- Lets a hand knob turn on a standing lid while clamping it with up to 0.7 kN.
- It lies in a round recess in the lid, 48.5 mm across and 1.3 mm deep. The knob's flat collar, 48 mm across, presses on it from above.
- The knob's 35 mm sleeve passes through the middle, carrying an O-ring 35 × 2 that seals between the same two faces. The washer is the stop that sets this ring's squeeze: 15 to 25%, with the space round the ring no more than 85% full.
- When the knob is slack it lifts 0.75 mm; the washer must not escape.
- Spins at 14,000 rpm; steam at 121 °C, ethanol.
- One per lid, 1,500 a year.

Thickness is the size that matters. At 1.6 mm the 2 mm cord is squeezed by 20%, in the middle of the range. The washer then stands 0.3 mm above its recess, which keeps the collar clear of the recess's edge. With the knob lifted 0.75 mm, the recess wall still holds it.

The outside is 48 mm, matching the collar and loose in the recess. The bore is 40.5 mm, which leaves a space 2.75 mm wide beside the sleeve. The cord fills 3.14 / (2.75 × 1.6) = 71% of it, and the washer's bore walls the ring in when spin throws it outward.

PTFE slides with little friction, even dry, and bears steam and ethanol. The pressure is low: 700 N on 521 mm² is 1.3 MPa. Turning and parting from tube holds the thickness closely and needs no tool of its own.

CAD program (CadQuery, mm):

```python
"""Slip washer."""

import cadquery as cq

KNOB_GLAND = 1.6
WASHER_D = 48
WASHER_IN_D = 40.5
d = WASHER_D
bore = WASHER_IN_D
thickness = KNOB_GLAND

result = cq.Workplane("XY").circle(d / 2).circle(bore / 2).extrude(thickness)
```
